- Job: front wall of a wheeled care machine. It carries the control panel and hose connection and hinges a front cover.
- Datum: the wall's front plane, leaning back 11°. x from the centreline, y up the slope from the floor, z forward; mm.
- Body skin: 320 wide inside, crown at y 610. A sponge strip 1.6 thick seals the edge.
- Body bosses behind, for level screws: (±136, 98), (±104, 562), and x ±148 at y 170, 290, 420.
- Oval panel: 213 × 403, rear rim at z 42, screws at (±62, 175), (±92, 340), (±62, 508). Behind it lie hose port (y 440), speaker (y 349) and cord exit (y 201). The cord's reel, 66 × 24, hangs from this wall by two screws at (±40, 283), its ears seated at z 31.
- Cover: 4 mm pins at y 601, z 5, centred on x ±30; stays pass at x ±108; 10 × 3 magnets meet at (±127, 235), z 33.
- Filter box: 212 wide, drawn out below y 129. A closed bay behind the wall guides it and keeps hands from the inside. Tap G1/2 at (121, 174).
- Load: 100 N sideways at y 440, z 166. Mains wiring behind.
- 3,000 a year.

The panel stands 42 mm ahead of the wall, so I bring the wall out to it as a hollow oval drum with 3 mm walls. The drum also stiffens the plate. The hose pull makes 100 × (166 − 42) = 12.4 N m at the drum's face, which is only about 35 N on the worst of the six panel screws.

Mains wiring behind calls for V0 ABS. Moulding gives drum, hinge forks and bosses in one piece, with two slides for the fork bores.

The body's screws run level while the wall leans 11°, so each hole gets its own level seat. Otherwise the heads would bear on one edge.

Gusseted fork pairs carry each hinge pin in 4.25 mm bores. Ribs flank the stay slots, where the open cover pulls on the back of the wall. Windows in the drum clear port, speaker and cord. The slot for the filter box is 214 mm wide, 1 mm clear on each side. Raised pads bring the magnets up to the cover.

CAD program (build123d, mm):

```python
"""Bulkhead. Ribbed wall behind the front cover, with the drum that carries the oval panel and the filter box's opening."""

import math
from build123d import *

UP = (0, 0, 1)
DOWN = (0, 0, -1)
RIGHT = (1, 0, 0)
AFT = (0, 1, 0)
SIDES = (1, -1)
CUT = Mode.SUBTRACT
WALL = 3
DEEP_DRAFT = 0.6
BOSS_D = 8.6
PILOT_D = 3.1
CLEAR_D = 4.8
PIN_BORE = 4.25
FLOOR, BAND, SHOULDER, CROWN = 60, 124, 486, 602
HALF_WIDTH = 163
SECTION = [(0, CROWN), (84, CROWN), (148, 576), (158, SHOULDER), (163, 441), (HALF_WIDTH, 300), (HALF_WIDTH, BAND),
           (162, 85), (145, FLOOR), (110, FLOOR), (80, FLOOR), (40, FLOOR), (0, FLOOR)]
LEAN, SEAM_FOOT = 11, 66
FRONT = Pos(0, SEAM_FOOT, 0) * Rot(90 - LEAN, 0, 0)
OVAL = [(0, 544), (54, 544), (96, 515), (103, 448), (108, 391), (110, 320), (107, 247), (104, 177), (67, 138), (0, 138)]
OVAL_GAP = 2
DRUM_TOP = 42
PORT_Y = 440
SPEAKER_Y = 349
CORD_Y = 201
COVER_PIN_X = 30
COVER_PIN_Y = 601
COVER_PIN_Z = 5
PAD_TOP = 30
PAD_YS = (235, 345)
MAGNET_X = 127
MAGNET_RING = 3.4
STAY_X = 108
STAY_FOOT = 521.5
PANEL_SCREWS = [(s * x, y) for s in SIDES for x, y in ((62, 175), (92, 340), (62, 508))]
REEL_Y = 283
REEL_SEAT = DRUM_TOP - WALL - 8
REEL_HOLES = [(s * 40, 0) for s in SIDES]
TAP_AT = (121, 174)
PIPE_THREAD = 21
BOX_HALF = 106
BOX_TOP = 124


def at(x=0, y=0, z=0, way=UP):
    """A work plane that faces the given way; its x is the product's x, or y on a side face."""
    return Plane((x, y, z), x_dir=(0, 1, 0) if way[0] else (1, 0, 0), z_dir=way)


def on_front(x, y, z, way=UP):
    return Plane(FRONT * at(x, y, z, way).location)


def oblong(w, h, r, plane=Plane.XY):
    with BuildSketch(mode=Mode.PRIVATE) as sketch:
        RectangleRounded(w, h, r) if r else Rectangle(w, h)
    return plane * sketch.face()


def outline(points, plane=Plane.XY):
    """A polygon of (x, y) or (x, y, corner radius)."""
    area = sum(a[0] * b[1] - a[1] * b[0] for a, b in zip(points, points[1:] + points[:1]))
    face = Face(Wire.make_polygon([p[:2] for p in (points if area > 0 else points[::-1])]))
    for x, y, r in (p for p in points if len(p) == 3):
        face = face.fillet_2d(r, [face.vertices().sort_by_distance((x, y, 0))[0]])
    return plane * face


def half_section(points):
    """The (radius, z) outline of a round piece."""
    return outline(points, Plane.XZ)


def turned(points, plane=Plane.XY):
    return plane * Solid.revolve(half_section(points), 360, Axis.Z)


def rod(d, h, plane=Plane.XY):
    return Solid.make_cylinder(d / 2, h, plane)


def post(d, h, plane=Plane.XY, draft=DEEP_DRAFT):
    """A round boss or core pin that narrows from its plane."""
    return Solid.make_cone(d / 2, d / 2 - slope(h, draft), h, plane)


def slope(h, draft=DEEP_DRAFT):
    return h * math.tan(math.radians(draft))


def block(x0, x1, y0, y1, z0, z1):
    return Solid.make_box(abs(x1 - x0), abs(y1 - y0), abs(z1 - z0), Plane((min(x0, x1), min(y0, y1), min(z0, z1))))


def wedge(plane, near, far, length):
    """A rib from the rectangle near (x0, x1, y0, y1) on its plane to the rectangle far."""
    x0, x1, y0, y1 = near
    frame = Plane(plane.from_local_coords((x0, y1, 0)), x_dir=plane.x_dir, z_dir=-plane.y_dir)
    return Solid.make_wedge(x1 - x0, length, y1 - y0, far[0] - x0, y1 - far[3], far[1] - x0, y1 - far[2], frame)


def rib(w, h, length, plane, draft=DEEP_DRAFT):
    """A rib that is w by h at its free edge and thickens toward its root."""
    g = slope(length, draft)
    return wedge(plane, (-w / 2, w / 2, -h / 2, h / 2), (-w / 2 - g, w / 2 + g, -h / 2 - g, h / 2 + g), length)


def shifted(points, by):
    """An open polygon moved sideways, to the right of its run."""
    normals = [Vector(b[1] - a[1], a[0] - b[0]).normalized() for a, b in zip(points, points[1:])]
    mitres = [(m + n) / (1 + m.dot(n)) for m, n in zip(normals[:1] + normals, normals + normals[-1:])]
    return [(p[0] + by * m.X, p[1] + by * m.Y) for p, m in zip(points, mitres)]


def ring(half, degree=3):
    """The spans of a closed outline from the poles of its right half."""
    poles = half + [(-x, y, z) for x, y, z in half[-2::-1]]
    return [poles[k:k + degree + 1] for k in range(0, len(poles) - 1, degree)]


def sculpt(*bands):
    """A solid lofted through bands of rings: two rings give a straight band, more are the poles of a curved one."""
    faces = [Face.make_bezier_surface([list(span) for span in spans]) for band in bands for spans in zip(*band)]
    faces += [Face(Wire([Edge.make_bezier(*span) for span in end])) for end in (bands[0][0], bands[-1][-1])]
    return Solid(Shell(faces))


def ruled(rings):
    return sculpt(*zip(rings, rings[1:]))


def stepped(poles, steps):
    """A solid along z through one outline at each (inset, z)."""
    return ruled([ring([(x, y, z) for x, y in shifted(poles, inset)]) for inset, z in steps])


def shrunk(inset, by, top=0):
    """The body's section drawn in all round, and further at its top."""
    low, high = FLOOR + inset, CROWN - inset
    return [(x * (1 - by / (HALF_WIDTH - inset)), low + by + (z - low) * (1 - (2 * by + top) / (high - low))) for x, z in shifted(SECTION, inset)]


def front_section(z, inset=0, by=0):
    lean = math.radians(LEAN)
    return ring([(x, y / math.cos(lean), z) for x, y in shrunk(inset, by, z * math.sin(lean))])


def behind_bulkhead(x, y):
    return at(*on_front(x, y, -WALL - 1).origin, AFT)


BASE_FRONT_LUGS = [behind_bulkhead(s * 136, 98) for s in SIDES]
TOP_FRONT_LUGS = [behind_bulkhead(s * 104, 562) for s in SIDES]
SIDE_FRONT_LUGS = {s: [behind_bulkhead(s * 148, y) for y in (170, 290, 420)] for s in SIDES}


def around(centre, offsets):
    return [(centre[0] + x, centre[1] + y) for x, y in offsets]


seats = BASE_FRONT_LUGS + TOP_FRONT_LUGS + SIDE_FRONT_LUGS[1] + SIDE_FRONT_LUGS[-1]
with BuildPart() as wall:
    add(ruled([front_section(z, WALL + 1.2) for z in (-WALL, 0)]))
    add(stepped(OVAL, [(OVAL_GAP - 0.4, -1), (OVAL_GAP + 0.2, DRUM_TOP)]))
    for y in PAD_YS:
        extrude(oblong(276, 56, 3, at(0, y, 0)), PAD_TOP, taper=2)
        add([wedge(at(0, y + dy, 0), (-145, 145, -1.2, 1.2), (-110, 110, -0.7, 0.7), DRUM_TOP - 1) for dy in (-34, 34)])
    add(stepped(OVAL, [(OVAL_GAP + WALL - 0.5, -WALL - 1), (OVAL_GAP + WALL + 0.2, DRUM_TOP - WALL)]), mode=CUT)
    for y in PAD_YS:
        extrude(oblong(270, 50, 2, at(0, y, -WALL)), PAD_TOP, taper=2, mode=CUT)
    add(block(-BOX_HALF - 1, BOX_HALF + 1, 0, BOX_TOP + 6, -10, 10), mode=CUT)
    for s in SIDES:
        add(turned([(5.05, 0), (7, 0), (6.9, MAGNET_RING), (5.1, MAGNET_RING)], at(s * MAGNET_X, PAD_YS[0], PAD_TOP)))
        for dx in (-4.2, 4.2):  # hinge forks with their gussets, and ribs beside the stay's slot
            add(rib(3.8, 9, COVER_PIN_Z + 5, at(s * COVER_PIN_X + dx, COVER_PIN_Y - 1.2, COVER_PIN_Z + 4, DOWN)))
            add(wedge(at(s * COVER_PIN_X + dx, OVAL[0][1] - 6.5, -1), (-1.1, 1.1, 0, 59), (-0.7, 0.7, 0, 6), DRUM_TOP - 1))
            add(rib(1.8, 88, 11, at(s * STAY_X + dx, STAY_FOOT - 15, -WALL - 10)))
        add(block(s * (STAY_X - 3), s * (STAY_X + 3), STAY_FOOT - 11.5, STAY_FOOT + 24.5, -WALL, 0), mode=CUT)
    add(rod(PIN_BORE, 100, at(-50, COVER_PIN_Y, COVER_PIN_Z, RIGHT)), mode=CUT)
    for w, h, r, y in ((120, 120, 55, PORT_Y), (84, 56, 20, SPEAKER_Y - 3), (56, 64, 12, CORD_Y + 14)):
        extrude(oblong(w, h, r, at(0, y, DRUM_TOP, DOWN)), WALL, mode=CUT)
    add([rod(CLEAR_D, WALL, at(x, y, DRUM_TOP, DOWN)) for x, y in PANEL_SCREWS] + [rod(PIPE_THREAD + 0.5, WALL, at(*TAP_AT, 0, DOWN))], mode=CUT)
    for x, y in around((0, REEL_Y), REEL_HOLES):
        add(post(BOSS_D, DRUM_TOP - WALL - REEL_SEAT, at(x, y, DRUM_TOP - WALL, DOWN)))
        add(post(PILOT_D, DRUM_TOP - WALL - REEL_SEAT + 0.8, at(x, y, REEL_SEAT)), mode=CUT)
    for seat in (Plane(FRONT.inverse() * seat.location) for seat in seats):  # level seats in the sloping wall
        x, y, _ = seat.offset(-WALL / 2).origin
        add(rod(12, 4, at(x, y, -2, DOWN)).split(seat, Keep.BOTTOM))
        add([rod(9.4, 4, at(x, y, 1, DOWN)).split(seat.offset(-WALL), Keep.BOTTOM), rod(CLEAR_D + 0.4, 8, at(x, y, 1, DOWN))], mode=CUT)

result = wall.part
```
